- Frame between a small display and the sloping face of an instrument's plastic cover. It hides the rough opening in that face.
- Datum: the middle of the face's lower edge; x across, y up the slope.
- The face is about 102 mm wide and 50 mm high over its edges, which are rounded to a radius of 5.5 mm at the top and the upper sides. Its opening spans x ±43 and y 8 to 32.
- The display lies on the frame. Its front plate spans x ±45 and y 6 to 44. Its rear body spans x ±38 and y 11 to 23, and passes through.
- The display and the cover are bonded on, so both sides need flat area.
- Indoor use; the only load is a finger on the display.
- 250 a year, in the cover's colour, with no tooling of its own.

A flat frame with one opening needs no mould, so it is cut from 3 mm ABS sheet in the cover's grey. Both faces stay as flat as the sheet, which suits bonding.

The outside is 98 x 44 mm with 2 mm corners. It overlaps the cover's opening by 6 mm at each end and by 4.5 mm at the bottom, the narrowest place, and it keeps 2 mm inside the face at each side. That is less than the rounding of the face's edges: the frame's upper corners reach up to 3 mm past the flat, and the face falls away under them by up to 0.7 mm. The bond to the cover is made on the flat only. Around the display's front plate it shows a border of 4 mm at the ends and 2.5 to 3.5 mm below and above.

The inner opening is 78 x 14 mm, from y 10 to 24. The display's rear body passes with 1 mm on every side. The opening is much smaller than the one in the cover, so the display's front plate has a wide band of frame behind it to be glued to.

CAD program (build123d, mm):

```python
"""Display bezel."""

from build123d import *

def both(half, middle=0):
    return (middle - half, middle + half)


BEZEL = (98, 44, 3)
CUT = Mode.SUBTRACT


def block(xs, ys, zs, mode=Mode.ADD, r=0, axis=Axis.Z):
    """A box between three pairs of limits; r rounds its edges along the axis."""
    box = Solid.make_box(*[abs(v[1] - v[0]) for v in (xs, ys, zs)], Plane([min(v) for v in (xs, ys, zs)]))
    add(box.fillet(r, box.edges().filter_by(axis)) if r else box, mode=mode)


def display_frame(thickness):
    block(both(BEZEL[0] / 2), (3.5, 3.5 + BEZEL[1]), (0, thickness), r=2)
    block(both(39), (10, 24), (0, thickness), CUT, 2)


with BuildPart() as part:
    display_frame(BEZEL[2])

result = part.part
```
